- Sits in the open seam between two links of a robot wrist, and keeps a rubber seal ring round and centred while one link turns against the other.
- Datum: the joint's axis.
- The seam is 3 mm wide between flat aluminium faces. A 107.94 mm spigot crosses it.
- One face has a 116 mm hole in it. The ring must not slip into that hole.
- Seal: an X-ring of 3.53 mm cord, about 113.9 mm inside when free, to be stretched by 1 to 3%. The links are 124 mm across, and the seal should end about level with them.
- Up to 110° a second, greased, hardly any load.
- 60 a year.

The ring rubs on greased aluminium with no real load, which suits acetal: it slides well, takes up little water and won't score the faces. A flat ring needs no more than laser cutting from 2.5 mm sheet. That thickness leaves 0.5 mm of play in the seam, so the ring never clamps the joint, while the 3.53 mm seal is still squeezed by 15%.

The outside is 117 mm. It stretches the seal by 2.7%, and with the seal on, the whole measures 124 mm before it is squeezed, about level with the links. It is also 1 mm larger than the hole in the one face.

The inside is 108.6 mm, which gives 0.33 mm of play all round the spigot. Even pushed fully to one side, the ring still overlaps the hole's edge by 0.17 mm.

CAD program (CadQuery, mm):

```python
"""Wrist slide ring."""

import cadquery as cq

SLIDE_RING = 2.5
socket = 108
x_ring = 117

result = cq.Workplane("XY").circle(x_ring / 2).circle((socket + 0.6) / 2).extrude(SLIDE_RING)
```
